When a low robot base grounds on a step or is set down on blocks, eight feet under its frame must touch before the battery tray does. Each hangs from the flat underside of a 25 mm wide rail on one M5 screw, which comes down on the foot's axis and reaches 10 to 14 mm below that face. Including a 2 mm plastic end cap, the foot ends 114 mm below the rail, while the tray ends at 111 mm. Some feet also take a brace with an M5 screw in one side, 40 mm below the rail, and a turning drive joint passes 15.5 mm from the axis of the nearest ones. The upward load is 300 N on one foot, indoors, and forty are needed a year.

I saw the foot from 25 mm square slotted aluminium profile. It matches the rail's width and leaves 3 mm to the drive joint. A side slot takes the brace's nut, so no cross hole is needed.

The length is 112 mm, which with the 2 mm cap gives the required 114 mm and keeps the tray 3 mm clear.

This profile has a round core on its axis. I tap it M5, 16 mm deep, which takes the screw at both of its reaches. That thread is the only machining after the saw.

The section keeps about 345 mm² of metal, so 300 N gives less than 1 MPa. The size therefore follows from the fixings and not from strength.

The model, in build123d:

```python
"""Post."""

from functools import cache
from build123d import *

PITCH = {3: 0.5, 4: 0.7, 5: 0.8, 6: 1}
EDGE = 0.4
PROFILE_W = 25
SLOT_OFFSET = 7.5
SLOT_W, SLOT_LIP, SLOT_ROOM, SLOT_DEPTH, SLOT_FLOOR = 6.2, 1.6, 11, 6.2, 6.4
CORNER_HOLE_D, CORNER_HOLE_IN, CORE_HOLE_D, CAVITY = 3.8, 3.5, 4.2, 9
POST_L = 112
DOWN = (0, 0, -1)
SIDES = (-1, 1)


def facing(at, way, x=None):
    """The place at a point whose Z looks one way."""
    return Plane(origin=at, z_dir=way, x_dir=x).location


def hole(at, along, d, depth, **more):
    return dict(at=at, along=along, d=d, depth=depth, **more)


def tapped(at, along, m, depth, drilled=None):
    return hole(at, along, round(m - PITCH[m], 1), drilled or depth + 3 * PITCH[m], tap=m, tap_depth=depth)


def drill(holes):
    """Cuts a table of holes into the piece in hand: drilled to a point, then tapped, reamed or countersunk."""
    for h in holes:
        r, depth = h.get("ream", h["d"]) / 2, h["depth"]
        wall = [(r, -depth), (0, -depth - 0.6 * r)] if not h.get("flat") else [(r, -depth), (0, -depth)]
        if "tap" in h:
            mouth = [(h["tap"] / 2, 0), (h["tap"] / 2, -h["tap_depth"]), (r, -h["tap_depth"])]
        elif "countersink" in h:
            mouth = [(h["countersink"] / 2, 0), (r, r - h["countersink"] / 2)]
        else:
            mouth = [(r, 0)]
        section = Face(Wire.make_polygon([(x, 0, z) for x, z in [(0, 0), *mouth, *wall]]))
        add(facing(h["at"], -Vector(h["along"])) * Solid.revolve(section, 360, Axis.Z), mode=Mode.SUBTRACT)


def profile_section(height, cored=False):
    """Slotted profile, 25 wide: its outline, its round holes (x, y, d) and the size of its cavity."""
    w, h = PROFILE_W / 2, height / 2
    half_slot = [(SLOT_W / 2, 0), (SLOT_W / 2, SLOT_LIP), (SLOT_ROOM / 2, SLOT_LIP), (SLOT_ROOM / 2, SLOT_DEPTH - (SLOT_ROOM - SLOT_FLOOR) / 2), (SLOT_FLOOR / 2, SLOT_DEPTH)]
    slot = [(-a, d) for a, d in half_slot] + half_slot[::-1]
    rows = [0] if height == PROFILE_W else [-SLOT_OFFSET, SLOT_OFFSET]
    half = [(a, d - h) for a, d in slot] + [(w - EDGE, -h), (w, EDGE - h)] + [(w - d, y + a) for y in rows for a, d in slot] + [(w, h - EDGE), (w - EDGE, h)]
    holes = [(i * (w - CORNER_HOLE_IN), j * (h - CORNER_HOLE_IN), CORNER_HOLE_D) for i in SIDES for j in SIDES]
    cavity = (CAVITY, 6) if len(rows) > 1 else None if cored else (CAVITY, CAVITY)
    return half + [(-x, -y) for x, y in half], holes + [(0, y, CORE_HOLE_D) for y in rows if cored], cavity


def profile(shape, plane, length):
    outline, holes, cavity = shape
    with BuildSketch(plane) as section:
        Polygon(*outline, align=None)
        if cavity:
            Rectangle(*cavity, mode=Mode.SUBTRACT)
        for x, y, d in holes:
            with Locations((x, y)):
                Circle(d / 2, mode=Mode.SUBTRACT)
    extrude(section.sketch, amount=length)


POST_SECTION = profile_section(PROFILE_W, cored=True)
POST_HOLES = [tapped((0, 0, 0), DOWN, 5, 16)]


@cache
def make_post():
    with BuildPart() as post:
        profile(POST_SECTION, Plane.XY.offset(-POST_L), POST_L)
        drill(POST_HOLES)
    return post.part


result = make_post()
```
